A lawn roller is hitched by a pair of these, one on top of and one beneath the tip of its 25 mm square tongue, which has 3 mm corner radii. The mower's flat hitch plate goes between them, and the owner's 12.7 mm pin drops through all three. With the tongue's end face as datum, the pin's centre is 55 mm ahead, which gives the hitch plate room to swing. A jerk pulls each of the pair forward with 625 N. Unhitched, the roller rests on the tip of the lower one, on grass or paving. The pin must drop in easily after painting. The yearly number is 4,000.

Each plate is a 135 mm length of 25 x 5 mm S355 flat bar, sawn and drilled. Being as wide as the tongue, it forms a groove with the tube's rounded corners along both sides, and the weld goes there. It laps the tongue by 55 mm and reaches 80 mm ahead.

The hole is 14 mm, which leaves 1.3 mm of play for paint and for small errors between the two plates. A pin through both holes lines them up for welding. The hole's centre is 25 mm from the tip, so 18 mm of metal stands in front of the pin.

Beside the hole, (25 − 14) × 5 = 55 mm² carries 625 N, or 11 MPa. The rest of the thickness is there for knocks on the ground.

The part in CadQuery (millimetres):

```python
"""Clevis plate, along x from its rear end; the tongue's end face is at x = 55."""

import cadquery as cq

TUBE = 25
FLAT_T = 5
CLEVIS_L = 135
HITCH_HOLE, HITCH_EDGE = 14, 25  # takes a 1/2 inch hitch pin
CLEVIS_HOLES = [CLEVIS_L - HITCH_EDGE]
length = CLEVIS_L
width = TUBE
thickness = FLAT_T
holes = CLEVIS_HOLES
hole_d = HITCH_HOLE

bar = (
    cq.Workplane("XY")
    .box(length, width, thickness, centered=(False, True, True))
    .pushPoints([(x, 0) for x in holes])
    .circle(hole_d / 2)
    .cutThruAll()
)

result = bar
```
